Three motor leads pass through the floor of a drone's motor into the housing of its speed controller. Dirt and water fall through the turning rotor onto that floor and must stay out of the housing.

- Floor: aluminium, 2 mm thick, with a slot 6 mm wide and 14 mm long, round at both ends.
- Leads: three in a row along the slot, 3 mm across and 4 mm apart, the middle one at the slot's centre.
- Room above the floor: 1 mm, then the windings begin.
- Room below: 3.5 mm deep, and about 4.5 mm from the slot's long axis to the outer wall; toward the motor's axis there is more.
- It is fitted from below, and must stay in under vibration and the pull of the leads.
- 1,800 a year.

One seal has to close on four outlines at once: the slot and three leads. Soft EPDM does this by being slightly too big outside and too small inside. The body is 6.3 mm wide in the 6 mm slot, and each hole is 2.7 mm for a 3 mm lead. Between neighbouring holes 1.3 mm of rubber remains.

A flange below the floor, 8.4 mm wide and 2.5 mm thick, stops the part as it is pushed up. Above the floor a bead 7.2 mm wide snaps out and holds it. The bead is only 0.8 mm high, because the windings start at 1 mm. It tapers to less than the slot's width, so it finds its own way in.

Flange, neck and bead make an undercut that can't be cut from sheet or hose. The part is compression moulded between two halves, round three pins that form the holes.

The model, in FreeCAD:

```python
"""Phase grommet. It is tight in its slot and on each lead, so what falls through the rotor stays out of the controller's housing.

The slot's centre is at x = y = 0, and the floor lies from z = 14 to z = 16.
"""

import math
import FreeCAD as App
import Part
from FreeCAD import Vector

CARRIER_Z = 16
PHASE_D = 3
PHASE_PITCH = 4
PHASE_SLOT = 6
PHASE_FLANGE = (8.4, 2.5)
PHASE_BEAD = (7.2, 0.8)
PHASE_GRIP = 0.3

CARRIER_HOLLOW = (15, 34.5, 14)  # the ring-shaped room under the floor: its radii about the motor's axis, and the height of its roof, the floor's underside


def oblong(width, z):
    """Round the three phase leads, which stand in a row along y."""
    r, y = width / 2, PHASE_PITCH
    return Part.Wire([
        Part.LineSegment(Vector(r, -y, z), Vector(r, y, z)).toShape(),
        Part.Arc(Vector(r, y, z), Vector(0, y + r, z), Vector(-r, y, z)).toShape(),
        Part.LineSegment(Vector(-r, y, z), Vector(-r, -y, z)).toShape(),
        Part.Arc(Vector(-r, -y, z), Vector(0, -y - r, z), Vector(r, -y, z)).toShape(),
    ])


def prism(width, start, end):
    """Extrudes an oblong from start to end."""
    return Part.Face(oblong(width, start)).extrude(Vector(0, 0, end - start))


def tapered(width, z0, z1, draft=1.0):
    """Extrudes from z0 to z1, narrowing by the draft."""
    inset = abs(z1 - z0) * math.tan(math.radians(draft))
    return Part.makeLoft([oblong(width, z0), oblong(width - 2 * inset, z1)], True, True)


PHASE_GROMMET_Z = (CARRIER_HOLLOW[2] - PHASE_FLANGE[1], CARRIER_Z + PHASE_BEAD[1])
bore = True

(low, high), roof = PHASE_GROMMET_Z, CARRIER_HOLLOW[2]
grommet = prism(PHASE_FLANGE[0], low, roof)
grommet = grommet.fuse(prism(PHASE_SLOT + PHASE_GRIP, roof, CARRIER_Z))
grommet = grommet.fuse(tapered(PHASE_BEAD[0], CARRIER_Z, high, 40))  # the bead's lead-in
grommet = grommet.removeSplitter()
if bore:
    for y in (-PHASE_PITCH, 0, PHASE_PITCH):
        grommet = grommet.cut(Part.makeCylinder((PHASE_D - PHASE_GRIP) / 2, high - low, Vector(0, y, low)))

result = grommet
Part.show(result)
```
